To keep a slack sling on a crane scale's hook, this latch closes the hook's mouth, gives way inward to a thumb or a sling, and must leave at least 15 mm of passage when open. Taken from the axis of its 3 mm rivet, forward toward the mouth, the inside of the hook's tip runs through points 8 mm forward, 28 mm down and 3.5 mm forward, 35 mm down, while the hook's neck behind, rounded at the front, grows from 11 mm thick at 11 mm down to 14.5 mm at 27 mm down, and stops the latch after some 51 degrees. A double spring on the rivet reaches 6.4 mm to either side of the middle and presses on the latch from behind; the latch carries no working load, gets wet and is rubbed by slings, and 20,000 are made a year.

A folded channel in 1 mm sheet gives two ears for the rivet and a web for thumb and sling. Stainless 304 needs no plating, which slings would rub off. A progressive die cuts it, with the web as carrier, and folds both flanges at once.

The channel is 15 mm wide, so 13 mm remains inside: enough for the spring's 12.8 mm, and for the flanges to straddle the neck's rounded front. At the end of the swing they reach about 4.5 mm past that front, where the neck is just under 13 mm thick; its full thickness there, nearly 14 mm, would not go between them. The web's outer face lies 7 mm forward of the rivet and ends 31 mm below it, where it meets the inside of the tip. A pull from within then only shuts it harder. Swung back 51 degrees, it leaves 18 mm to the tip.

The web starts 5 mm below the rivet, which leaves the ears free above. They have a 5 mm radius round a 3.2 mm hole, so 3.4 mm of metal is left. The inside bend radius is 1 mm, equal to the sheet.

CAD program (CadQuery, mm):

```python
"""Latch."""

import math

import cadquery as cq

PIVOT_D = 3.2
LATCH_W, LATCH_T, LATCH_BEND_R = 15, 1, 1
EAR_R, WEB_OUT, WEB_FROM, WEB_TO = 5, 7, 5, 31
FLANGE_EDGE = [(-1.5, -9), (0.5, -WEB_TO)]

bend = WEB_OUT - LATCH_T - LATCH_BEND_R


def ear_point(angle):
    """The point of the ear's rim at an angle in degrees."""
    return (EAR_R * math.cos(math.radians(angle)), EAR_R * math.sin(math.radians(angle)))


def latch_flange():
    """The flat of one flange with its ear, up to where the bend begins."""
    return (
        cq.Workplane("XY", origin=(0, 0, -LATCH_W / 2))
        .moveTo(*ear_point(0))
        .threePointArc(ear_point(102.5), ear_point(205))
        .lineTo(*FLANGE_EDGE[0])
        .lineTo(*FLANGE_EDGE[1])
        .lineTo(bend, -WEB_TO)
        .close()
        .extrude(LATCH_T)
        .edges("|Z")
        .filter(lambda e: (round(e.Center().x, 1), round(e.Center().y, 1)) in FLANGE_EDGE)
        .fillet(2)
        .faces(">Z")
        .workplane(origin=(0, 0, 0))
        .hole(PIVOT_D)
    )


r_out = LATCH_BEND_R + LATCH_T
bend_z = LATCH_W / 2 - r_out  # height of the bends' centres
diag = math.sqrt(0.5)

web = (
    cq.Workplane("XZ")
    .workplane(offset=WEB_FROM)
    .moveTo(bend, -LATCH_W / 2)
    .threePointArc((bend + r_out * diag, -bend_z - r_out * diag), (WEB_OUT, -bend_z))
    .lineTo(WEB_OUT, bend_z)
    .threePointArc((bend + r_out * diag, bend_z + r_out * diag), (bend, LATCH_W / 2))
    .lineTo(bend, LATCH_W / 2 - LATCH_T)
    .threePointArc(
        (bend + LATCH_BEND_R * diag, bend_z + LATCH_BEND_R * diag), (WEB_OUT - LATCH_T, bend_z)
    )
    .lineTo(WEB_OUT - LATCH_T, -bend_z)
    .threePointArc(
        (bend + LATCH_BEND_R * diag, -bend_z - LATCH_BEND_R * diag), (bend, -LATCH_W / 2 + LATCH_T)
    )
    .close()
    .extrude(WEB_TO - WEB_FROM)
)

flange = latch_flange()
result = web.union(flange).union(flange.translate((0, 0, LATCH_W - LATCH_T)))
```
